A lab card lies in a slot while four pads press its blisters upward. This part is the slot's roof and also carries a heater. Datum: its underside, above the card's reaction chamber; y rearward.

- Pads push up at x ±7.5 and ±17.7, y −12.5: 20 N each, 28 at worst. Sag under 0.2 mm.
- The deck below offers M3 screws at x ±38.5, y −26.5 and 4.5, and 2.8 mm pegs, 5 high, at x ±38.5, y −11.5.
- A bay liner stands in front, from y −36.5.
- The deck is 86 wide and ends at y 9.5. Against that end, at x −22, stands the card's sensor, 5.3 wide and 2 higher than this part's underside.
- A heater plate at up to 95 °C floats above on two M3 shoulder screws at x ±21, y 0, with 4.5 mm of thread. Its boss, 10 mm square with 2.5 mm corners and 6.8 long, must reach the card.

The heater should lose little heat here, and the card slides under without catching. 100 a year.

Aluminium would be stiffer, but it would draw heat from the plate; most plastics soften next to 95 °C. Phenolic laminate insulates and keeps its stiffness, and it mills cleanly from sheet.

The screws are 77 mm apart. At 28 N a pad the plate bends with 28 × (31 + 20.8) = 1450 N mm. At 6 mm thick, with the boss's opening taken off its width, the stress is about 7 MPa. The sag is about 0.15 mm at a modulus of 8 GPa. The same thickness lets the shoulder screws' 4.5 mm thread end 1.5 above the card's slot.

The plate is 86 wide and 45.5 long, and starts 0.2 behind the liner. If it ran to the deck's end at y 9.5, its rear edge would touch the card's sensor with no gap, and the pegs let it shift 0.1. So it ends at y 9.2 and stays 0.2 clear. The opening for the boss is 10.4 square, so the boss moves freely and little light gets past. Two 3 mm holes fit over the pegs and place it; the screw holes are 3.4 and only clamp. The underside's edges are chamfered, so that the card doesn't catch.

The part in FreeCAD (millimetres):

```python
"""Anvil. Roof of the card's slot, against which the pads press. Its origin is on the underside, over the chamber."""

import FreeCAD as App
import Part
from FreeCAD import Vector

M3 = 3
M3_CLEAR = 3.4
LEAD_IN = 0.3                               # chamfer on the underside's edges
PRINT_PLAY = 0.2
SENSOR_GAP = 0.3                            # from the rear edge to the card's sensor, which stands at the deck's end
BOSS_X, BOSS_D, BOSS_YS = 38.5, 9, (27, 58)                      # the four screws and the room round them; these y's, and those named below, run from a line 53.5 ahead of the datum
DECK_X = BOSS_X + BOSS_D / 2
DECK_BACK = 63
LINER_BACK = 17
CHAMBER_Y = 53.5
ANVIL_T, ANVIL_PEG_D, ANVIL_PEG_Y = 6, 3, 42
HEATER_BOSS = 10
HEATER_BOSS_R = 2.5
HEATER_SCREW_X = 21
SIDES = (-1, 1)
FRAME_SCREWS = [(s * BOSS_X, y) for y in BOSS_YS for s in SIDES]


def rounded_block(width, depth, radius, y):
    """Block of the anvil's thickness with rounded upright edges, centred in x, its front at y."""
    block = Part.makeBox(width, depth, ANVIL_T, Vector(-width / 2, y, 0))
    uprights = [e for e in block.Edges if abs(e.CenterOfMass.z - ANVIL_T / 2) < 0.01]
    return block.makeFillet(radius, uprights)


anvil = rounded_block(2 * DECK_X, DECK_BACK - SENSOR_GAP - LINER_BACK - PRINT_PLAY, 2, LINER_BACK + PRINT_PLAY - CHAMBER_Y)
opening = HEATER_BOSS + 2 * PRINT_PLAY
anvil = anvil.cut(rounded_block(opening, opening, HEATER_BOSS_R + PRINT_PLAY, -opening / 2))
anvil = anvil.makeChamfer(LEAD_IN, [e for e in anvil.Edges if abs(e.CenterOfMass.z) < 0.01])
for holes, diameter in (([(x, y - CHAMBER_Y) for x, y in FRAME_SCREWS], M3_CLEAR),
                        ([(s * BOSS_X, ANVIL_PEG_Y - CHAMBER_Y) for s in SIDES], ANVIL_PEG_D),
                        ([(s * HEATER_SCREW_X, 0) for s in SIDES], M3)):
    for x, y in holes:
        anvil = anvil.cut(Part.makeCylinder(diameter / 2, ANVIL_T + 2, Vector(x, y, -1)))

result = anvil
Part.show(result)
```
